We need the innermost ring of a cryopump's inlet louver. The louver catches water vapour at about 80 K and hides a colder array from anyone looking straight down.

Datum is the top of the two crossed bars that carry it. They offer four teeth, 1.5 mm thick. Each tooth's outer edge starts there at 15.5 mm radius and slopes outward, 35° to the axis, down to -7.5 mm. Heat leaves through these teeth.

Inside the ring sits a conical cap, 21.1 mm across at its lower edge, at -6.5 mm. Outside follows a larger ring with a 41 mm opening at +5 mm. Both have the teeth's slope. This ring must close the view between them, and leave at least 6 mm for gas on either side.

Radiation is 429 W/m². Ice forms on it and later melts. Hands touch it in assembly. Yearly quantity: 300.

Seen from above, the ring has to fill the space between diameters of 21.1 and 41 mm, yet stay open to gas. A steep cone does both. It is spun from a ring blank of 0.6 mm OFHC copper, then nickel plated.

The cone follows the teeth at 35° to the axis, so it centres itself and is soldered to all four. It widens downward from +5 to -6.5 mm, where it is 41.1 mm across and just covers the next ring's opening.

At the top a narrow lip turns inward and reduces the opening to 21 mm. Without it the opening would be 24 mm, and 1.5 mm would show round the cap. The lip's upper edge has a 0.3 mm chamfer for the hands.

Between the cones the gaps are 10 × cos 35° - 0.6 = 7.6 mm, and 6.4 mm at the lips.

The ring takes up only 0.4 W, so 0.6 mm copper is thick enough.

CAD program (build123d, mm):

```python
"""Louver ring A, drawn upside down: z = 0 is 5 mm above the top of the bars, and +z points down into the pump."""

from math import radians, tan
from build123d import *

EDGE = 0.3  # chamfer of the cut edges that a hand meets
THIN_T = 0.6
RING_START = 12
RING_PITCH = 10
RING_H = 11.5
RING_FLARE = tan(radians(35))


def spin_line(points, radius):
    with BuildLine(mode=Mode.PRIVATE) as line:
        FilletPolyline(*points, radius=radius)
    return line.wire()


def spun(form, thickness, side=Side.RIGHT):
    """A shell that lies on the outside of its mandrel line."""
    with BuildSketch(Plane.XZ) as half:
        with BuildLine():
            add(spin_line(*form))
            offset(amount=thickness, side=side)
        make_face()
    revolve(half.sketch, Axis.Z)


def ring_form(i):
    top = RING_START + i * RING_PITCH
    return [(top - 1.5, 0), (top, 0), (top + RING_H * RING_FLARE, RING_H)], 2 * THIN_T


i = 0

with BuildPart() as ring:
    spun(ring_form(i), THIN_T)
    chamfer(ring.faces().sort_by(Axis.Z)[0].inner_wires()[0].edges(), EDGE)  # the lip that faces the inlet

result = ring.part
```
